This body joins a robot's lower arm, forearm and elbow drive; 300 are built a year. Measure from the elbow axis, which runs along y, with x to the back and z up. The arm's eye, up to Ø180, and its spacers fill y = −120 to 90, on a pin Ø80 at the near end and Ø65 at the far end. The forearm's bearing unit lies along x at z = 260: a Ø262 body and a Ø310 flange seated at x = −95, with 16 M10 on a 288 mm circle. A gear cover closes the back at x = 15 on a 304 mm circle. A link pulls with up to 122 kN in the plane y = 130, on a pin at x = 338, z = −38, whose Ø112 flange seats at y = 184. A conduit rail stands on top at z = 455. A harness stay sits on the lever at x = 305, y = 198, z = 28, and a conduit outlet screws into the back at x = 52, y = −150, z = 122. The gauge that zeroes the forearm's turn, J4, is held on the bell's near side at y = −183, z = 260.

The link's pull rules the shape. It acts at y = 130, close to the far end of the elbow pin, so I lead it there directly: a lever runs forward from the link pin, and a gusset joins its root to the far lug. Without the gusset the pull would go up through the body and twist it. Its foot sees an estimated 273 MPa at peak, still to be tested, so the metal is ductile iron. It must be ordered as EN-GJS-600-3, which yields at 340 MPa even in thick walls, 1.25 times that peak; the common EN-GJS-400-15 would yield at about 250.

Lugs, bell and lever flow into each other, which a casting gives without a seam. Sand cores form the bores, and pockets in the lever's root thin its thickest metal.

The fork is 212 mm wide, 2 mm more than the stack, so the parts go in freely and the pin draws them against the far lug. The near bore is the larger, so the pin enters from that side; both are ground in one holding. The bell is hollowed to Ø216 round the arm's eye. Two reamed dowel holes at the back fix the gear cover and so the gears' centres.

CAD program (CadQuery, mm):

```python
"""Elbow housing."""

import math
import cadquery as cq

CRANK_L = 340
ELBOW_UP = 260
LEVER_DROP = 6.5
STOCK = 4  # on cast faces that are machined
HEAD_NEAR = -117
HEAD_FAR = 87
PIN_FLANGE_D, PIN_FLANGE, PIN_CIRCLE, PIN_SCREWS = 112, 16, 90, 10
PIN_SHANK_D = 60
PIN_SHANK = 34
SLAB_FRONT, SLAB_BACK, SLAB_R, SLAB_TOP, SLAB_EDGE = -76, 15, 188, 455, 16
BELL_FRONT, BELL_R, BELL_RIB, BELL_RIB_FRONT = -152, 172, 40, -174
LUG_R, LUG_NEAR, LUG_FAR, LUG_GAP = 76, -178, 136, 3
EYE_ROOM_D = 216  # the bell is hollowed round the eye of the lower arm
FORK_PLAY = 2  # the fork is so much wider than the bearings and spacers, which the pin's shoulder draws against the far lug
LEVER_NEAR, LEVER_FAR, LEVER_R = 168, 228, 64
ROOT_POCKETS = [([(-20, 130, 22), (-28, 212, 19)], 42), ([(-20, 128, 18), (-22, 146, 18)], 72), ([(-14, 128, 20), (76, 88, 22)], 46)]  # in the far side of the lever's root, with their depths
ROOT_BLEND = [(94, 244, -80), (-26, 252, 38)]  # the lever's upper edge sweeps up into the body, behind the gear cover
LEVER_GUSSET = [(120, [(-24, 100, 42), (20, 22, 44)]), (144, [(-16, 126, 48), (86, 52, 42)]), (173, [(-8, 140, 56), (166, 46, 50)])]  # its sections along y, from the far lug to the lever
J4_X = -160
QUILL_D = 262
QUILL_FLANGE_D = 310
QUILL_SEAT = 65
QUILL_CIRCLE = 288
QUILL_SCREWS = 16
J4_MOTOR_WAY = 192  # degrees from +y toward +z
RAIL_POST_X = -30
STAY_X = 305
STAY_Z = 28
ZERO_D, ZERO_DEPTH = 10, 12


class Taper:
    """A tapered roller bearing, ISO 355."""

    def __init__(self, bore, outside, width, cone, cup):
        self.bore, self.outside, self.width, self.cone, self.cup = bore, outside, width, cone, cup


class Mesh:
    """A pair of spur gears."""

    def __init__(self, module, pinion, wheel, width):
        self.module, self.pinion, self.wheel, self.width = module, pinion, wheel, width

    @property
    def centres(self):
        return self.module * (self.pinion + self.wheel) / 2


ELBOW_BEARING = Taper(65, 120, 41, 41, 32)  # 33213; at the link's peak pull the far one carries 179 kN of its static 270
MESH4 = Mesh(2.5, 28, 92, 22)
WIDE_PILOT = 0.2
PITCH = {3: 0.5, 4: 0.7, 5: 0.8, 6: 1, 8: 1.25, 10: 1.5, 12: 1.75, 16: 2, 20: 2.5}
X, Y, Z = cq.Vector(1, 0, 0), cq.Vector(0, 1, 0), cq.Vector(0, 0, 1)


def sin(degrees):
    return math.sin(math.radians(degrees))


def cos(degrees):
    return math.cos(math.radians(degrees))


def tan(degrees):
    return math.tan(math.radians(degrees))


def facing(way, x=0, y=0, z=0):
    """The plane through a point that looks along an axis. Its own x is the piece's x, or y if it looks along x."""
    return cq.Plane((x, y, z), Y if abs(way.x) > 0.9 else X, way)


def circle_of(d, count, first=0):
    return [(d / 2 * cos(first + 360 * k / count), d / 2 * sin(first + 360 * k / count)) for k in range(count)]


def corners(x, y):
    return [(x, y), (-x, y), (-x, -y), (x, -y)]


def oblong(w, h, r, x=0, y=0):
    """The corner circles of a rounded rectangle."""
    return [(x + u, y + v, r) for u, v in corners(w / 2 - r, h / 2 - r)]


def outward(a, b):
    """The angle at which a band looks outward between two circles (x, y, r)."""
    return math.degrees(math.atan2(b[1] - a[1], b[0] - a[0]) - math.acos((a[2] - b[2]) / math.dist(a[:2], b[:2])))


def wrap(circles):
    """The outline of a band laid anticlockwise round circles (x, y, r); a negative r is a hollow."""
    normals = [outward(a, b) for a, b in zip(circles, circles[1:] + circles[:1])]

    def rim(k, angle):
        x, y, r = circles[k % len(circles)]
        return x + r * cos(angle), y + r * sin(angle)

    outline = cq.Workplane("XY").moveTo(*rim(0, normals[-1]))
    for k, (_, _, r) in enumerate(circles):
        start = normals[k - 1]
        sweep = (normals[k] - start) % 360 - (360 if r < 0 else 0)
        outline = outline.threePointArc(rim(k, start + sweep / 2), rim(k, normals[k])).lineTo(*rim(k + 1, normals[k]))
    return outline.close()


def pad(at, circles, height, draft=2, edge=0):
    """A drafted extrusion of wrapped circles, with its top edge rounded."""
    part = wrap(circles).extrude(height, taper=draft)
    if edge:
        part = part.faces(">Z").edges().fillet(edge)
    return cq.Workplane(obj=part.val().moved(cq.Location(at)))


def turned(profile, at):
    """A profile of (radius, z), revolved about the z of a plane."""
    return cq.Workplane(cq.Plane(at.origin, at.xDir, -at.yDir)).polyline(profile).close().revolve(360, (0, 0, 0), (0, 1, 0))


def boss(at, d, height, draft=3):
    """A round cast boss, d across at its top."""
    return turned([(0, 0), (d / 2 + height * tan(draft), 0), (d / 2, height), (0, height)], at)


def together(pieces):
    return cq.Workplane("XY").newObject([piece.val() for piece in pieces])


class Holes:
    """Drilled holes that go in from a plane."""

    def __init__(self, at, points, d, depth, thread=0, thread_depth=0):
        self.at, self.points, self.d, self.depth = at, points, d, depth
        self.thread, self.thread_depth = thread, thread_depth

    def cutters(self):
        r = self.d / 2
        top = [(r, -self.thread_depth), (self.thread / 2, -self.thread_depth), (self.thread / 2, 1)] if self.thread else [(r, 1)]
        profile = [(0, -self.depth - r / tan(59)), (r, -self.depth), *top, (0, 1)]
        return [turned(profile, cq.Plane(self.at.toWorldCoords(p), self.at.xDir, self.at.zDir)) for p in self.points]


def tapped(at, points, m, depth):
    return Holes(at, points, round(m - PITCH[m], 1), depth + 3 * PITCH[m], m, depth)


class Seat:
    """A round machined place between two diameters, from over a plane to a depth under it. A "bore" fits at d."""

    def __init__(self, at, d, inner=0, depth=0, over=0, fit=""):
        self.at, self.d, self.inner, self.depth, self.over, self.fit = at, d, inner, depth, over, fit

    def cutters(self):
        r, top = self.d / 2, self.over or 0.5
        mouth = [(r, -1), (r + 1.5, 0.5)] if self.fit == "bore" else [(r, top)]
        return [turned([(self.inner / 2, -self.depth), (r, -self.depth), *mouth, (self.inner / 2, top)], self.at)]


class Flat:
    """A milled rectangle with round corners, from a plane to over it."""

    def __init__(self, at, w, h, over, r=11):
        self.at, self.w, self.h, self.over, self.r = at, w, h, over, r

    def cutters(self):
        return [pad(self.at, oblong(self.w, self.h, self.r), self.over, 0)]


J4_MOTOR_AT = (MESH4.centres * cos(J4_MOTOR_WAY), ELBOW_UP + MESH4.centres * sin(J4_MOTOR_WAY))
LEVER_AT = (CRANK_L * cos(LEVER_DROP), -CRANK_L * sin(LEVER_DROP))
SIDES = (-1, 1)  # near and far


def on_forearm(way, x):
    return facing(X * way, x, 0, ELBOW_UP)


def seen_from(side, circles):
    """Circles given as (x, z, r), for a plane that looks to that side."""
    return circles if side < 0 else [(x, -z, r) for x, z, r in circles[::-1]]


PIN_POINTS = [(0, -13), (0, 13)]
LEVER_PIN_FACE = facing(-Y, LEVER_AT[0], LEVER_NEAR, LEVER_AT[1])
LEVER_PIN_SEAT = facing(-Y, LEVER_AT[0], LEVER_NEAR + PIN_FLANGE, LEVER_AT[1])
LEVER_PIN_BACK = facing(Y, LEVER_AT[0], LEVER_FAR, LEVER_AT[1])
PIN_FLANGE_POINTS = circle_of(PIN_CIRCLE, PIN_SCREWS, 90)

SLAB = [(0, ELBOW_UP, SLAB_R), (-128, 236, 86), (-326, 80, -150), (-156, -100, 20), (120, -100, 20), (290, 40, -150)]
SLAB_SIDE = [(0, 0, LUG_R), (SLAB_BACK + STOCK + 130, 178, -130), (SLAB_BACK + STOCK - 20, 520, 20), (SLAB_FRONT + 8, 520, 20), (SLAB_FRONT - 394, 130, -400)]
SLAB_EAR, SLAB_EAR_SIDE = [(-106, 520, 18), (-108, 290, 38)], [(-38, 436, 48), (-32, 350, 42)]
FORK_NEAR, FORK_FAR = HEAD_NEAR - LUG_GAP - FORK_PLAY, HEAD_FAR + LUG_GAP
ELBOW_PIN_D = 80  # in the near lug
LUG_BORES = [
    Seat(facing(-Y, y=LUG_NEAR), ELBOW_PIN_D, 30, FORK_NEAR - LUG_NEAR + 1, fit="bore"),
    Seat(facing(Y, y=LUG_FAR), ELBOW_BEARING.bore, 20, LUG_FAR - FORK_FAR + 1, fit="bore"),
]
GEARBOX_CIRCLE, GEARBOX_SEAT_D, COVER_DOWEL_D, COVER_DOWEL_L = 304, 334, 8, 24
GEARBOX_POINTS, COVER_DOWEL_POINTS = circle_of(GEARBOX_CIRCLE, 8, -120)[:7], circle_of(GEARBOX_CIRCLE, 2, 82.5)
RAIL_POINTS = [(-20, 0), (20, 0)]
STAY_POINTS = [(-13, 0), (13, 0)]
STAY_Y = (LEVER_NEAR + LEVER_FAR) / 2
OUTLET_X, OUTLET_AT = 52, (-150, 122)
QUILL_POINTS = circle_of(QUILL_CIRCLE, QUILL_SCREWS, 180 / QUILL_SCREWS)
QUILL_THREADS = tapped(on_forearm(-1, J4_X + QUILL_SEAT), QUILL_POINTS, 10, 24)
RAIL_THREADS = tapped(facing(Z, RAIL_POST_X, 0, SLAB_TOP), RAIL_POINTS, 12, 28)
BELL_THREAD = Holes(facing(-Y, BELL_RIB_FRONT + 16, -BELL_R - 11, ELBOW_UP), [(0, 0)], 10 - PITCH[10], 17, 10, 14.5)  # for the gauge that zeroes the fourth axis
BELL_ZERO = Holes(facing(-Y, BELL_RIB_FRONT + 16 + 24, -BELL_R - 11, ELBOW_UP), [(0, 0)], ZERO_D, ZERO_DEPTH)
STAY_THREADS = tapped(facing(Z, STAY_X, STAY_Y, STAY_Z), STAY_POINTS, 8, 16)
COVER_DOWEL_HOLES = Holes(on_forearm(1, SLAB_BACK), COVER_DOWEL_POINTS, COVER_DOWEL_D, COVER_DOWEL_L / 2 + 1)  # they set the centres of the J4 gears
HOUSING_BORES = [
    Seat(QUILL_THREADS.at, QUILL_FLANGE_D + 3, QUILL_D - 12, over=J4_X + QUILL_SEAT - BELL_FRONT + 1),
    Seat(QUILL_THREADS.at, QUILL_D + WIDE_PILOT, QUILL_D - 38, 44, fit="bore"),
]
HOUSING_CUTS = [
    Seat(on_forearm(1, SLAB_BACK), GEARBOX_SEAT_D, 236, over=STOCK + 1),
    Flat(facing(X, SLAB_BACK, *J4_MOTOR_AT), 152, 152, over=STOCK + 4),
    Seat(facing(X, OUTLET_X, *OUTLET_AT), 54, over=STOCK + 1),
    *[Flat(facing(-Z, 0, y - side * 12, 46), 130, 24, over=92) for side, y in zip(SIDES, (FORK_NEAR, FORK_FAR))],
    Seat(facing(-Y, y=LUG_NEAR), 146, 40, over=STOCK + 2),
    *[Seat(holes.at, 26, over=6) for holes in (BELL_THREAD, BELL_ZERO)],
    # The recess for a link pin's flange, and the bore for its shank
    Seat(LEVER_PIN_FACE, PIN_FLANGE_D + 2, 0, PIN_FLANGE),
    Seat(LEVER_PIN_SEAT, PIN_SHANK_D, 0, PIN_SHANK + 1 - PIN_FLANGE, fit="bore"),
    Seat(facing(Y, y=LUG_FAR), 84, 40, over=STOCK + 4),
    Flat(RAIL_THREADS.at, 130, 110, over=STOCK + 4),
    Flat(STAY_THREADS.at, 76, 60, over=24),
]
HOUSING_HOLES = [
    QUILL_THREADS,
    RAIL_THREADS,
    BELL_THREAD,
    BELL_ZERO,
    STAY_THREADS,
    # For the flange's screws, and from behind for two that jack the pin out.
    tapped(LEVER_PIN_SEAT, PIN_FLANGE_POINTS, 10, 18),
    tapped(LEVER_PIN_BACK, PIN_POINTS, 10, LEVER_FAR - LEVER_NEAR - PIN_SHANK + 3),
    tapped(on_forearm(1, SLAB_BACK), GEARBOX_POINTS, 8, 18),
    COVER_DOWEL_HOLES,
    tapped(facing(X, OUTLET_X), [OUTLET_AT], 16, 22),
]


def two_views(front, side, edge):
    """What lies within an outline seen along the forearm, drafted from the parting, and one seen from the side."""
    halves = [pad(facing(X * way), seen_from(-way, front), 100, 2) for way in SIDES]
    body = halves[0].union(halves[1]).intersect(pad(facing(-Y, y=250), side, 500, 0))
    drafted = [face.Edges() for face in body.faces().vals() if 0.03 < abs(face.normalAt().x) < 0.04]
    rims = [e for e in body.edges().vals() if sum(any(e.isSame(other) for other in edges) for edges in drafted) == 1]
    return body.newObject(rims).fillet(edge)


def housing_skin():
    lever = [(-6, 140, 62), (0, -272, -300), (*LEVER_AT, LEVER_R), (STAY_X + 16, STAY_Z - 14, 18), (STAY_X - 20, STAY_Z + 54, -50), *ROOT_BLEND]
    crown = oblong(96, 80, 16, 0, SLAB_TOP + STOCK + 2 - 40)
    near, far = FORK_NEAR - 14, FORK_FAR + 14
    bell_profile = (
        cq.Sketch()
        .polygon([(0, 50), (BELL_R + 8, 50), (BELL_R + 6, 112), (BELL_R - 9, -BELL_FRONT), (0, -BELL_FRONT), (0, 50)])
        .vertices(cq.NearestToPointSelector((BELL_R + 6, 112, 0)))
        .fillet(90)
    )
    bell = cq.Workplane(cq.Plane((0, 0, ELBOW_UP), Y, Z)).placeSketch(bell_profile).revolve(360, (0, 0, 0), (0, 1, 0))

    skin = two_views(SLAB, SLAB_SIDE, SLAB_EDGE)
    gusset = cq.Solid.makeLoft([wrap(section).val().moved(cq.Location(facing(-Y, y=y))) for y, section in LEVER_GUSSET])
    skin = skin.union(cq.Workplane(obj=gusset))  # it leads the link's pull to the elbow pin
    fork = (
        cq.Workplane("XY", origin=(0, near, -120))
        .box(240, far - near, 218, centered=(True, False, False))
        .edges("|X and >Z")
        .fillet(12)
    )
    skin = skin.cut(fork)  # the fork, for the eye of the lower arm
    skin = skin.cut(boss(on_forearm(1, SLAB_BACK + STOCK), GEARBOX_SEAT_D + 8, 60, -2))  # the back is flat for the gear cover, and down to the fork
    skin = skin.cut(cq.Workplane("XY", origin=(SLAB_BACK + STOCK, near, 0)).box(80, far - near, ELBOW_UP, centered=False))
    skin = skin.union(two_views(SLAB_EAR, SLAB_EAR_SIDE, 8))
    skin = skin.union(together([
        pad(facing(X), crown, SLAB_BACK + STOCK - 1, 1.5),
        pad(facing(-X), seen_from(1, crown), -SLAB_FRONT - 6, 1.5, 5),
    ]))
    skin = skin.union(bell.cut(boss(facing(Y, y=near), EYE_ROOM_D, far - near, 0)))
    skin = skin.union(pad(on_forearm(-1, SLAB_FRONT + 20), oblong(28, BELL_RIB, 10, -BELL_R - 1), SLAB_FRONT + 20 - BELL_RIB_FRONT, 1.5, 5))
    skin = skin.union(boss(facing(-Y, y=LUG_NEAR + 20), 134, 20 + STOCK, 8))
    skin = skin.union(boss(facing(X, 0, *OUTLET_AT), 46, OUTLET_X + STOCK, 2))
    skin = skin.union(together(
        [boss(facing(Y * -side, y=y + side * 15), 74, 15 + STOCK, 55) for side, y in zip(SIDES, (FORK_NEAR, FORK_FAR))]
    ))  # their cones lead the spacers in
    skin = skin.union(pad(facing(Y, y=LEVER_NEAR + 3), seen_from(1, lever), LEVER_FAR - LEVER_NEAR - 3, 2, 10))
    skin = skin.union(pad(facing(Y, y=far + 16), seen_from(1, [(-24, 128, 44), (-30, 226, 42)]), LEVER_FAR - far - 24, 2, 24))  # the lever's root
    return skin.cut(together([pad(facing(-Y, y=LEVER_FAR), pocket, depth, 4) for pocket, depth in ROOT_POCKETS]))


def housing_rooms():
    seat, bore, mouth = -J4_X - QUILL_SEAT + STOCK, QUILL_D / 2 - STOCK, QUILL_FLANGE_D / 2 - STOCK
    groove = turned([(0, 16), (SLAB_R - 22, 16), (SLAB_R - 16, 22), (SLAB_R - 16, 50), (SLAB_R - 22, 56), (0, 56)], on_forearm(-1, 0))
    groove = groove.cut(boss(facing(Y, y=-200), 256, 400, 0))
    groove = groove.cut(pad(facing(-Z, RAIL_POST_X, 0, SLAB_TOP), oblong(100, 44, 8), RAIL_THREADS.depth + 14, 0, 6))  # metal under the rail's threads
    room = turned(
        [(0, -60), (bore - 4, -60), (bore - 1, 0), (bore, seat), (mouth, seat), (mouth + 1, -BELL_FRONT), (mouth - 2, 210), (0, 210)],
        on_forearm(-1, 0),
    )
    return together([groove.union(room), turned([(0, -230), (28, -229), (28, 169), (0, 170)], facing(Y))])


housing = housing_skin().cut(housing_rooms())
features = [*HOUSING_BORES, *HOUSING_CUTS, *LUG_BORES, *HOUSING_HOLES]
housing = housing.cut(together([cutter for feature in features for cutter in feature.cutters()]))

result = housing
```
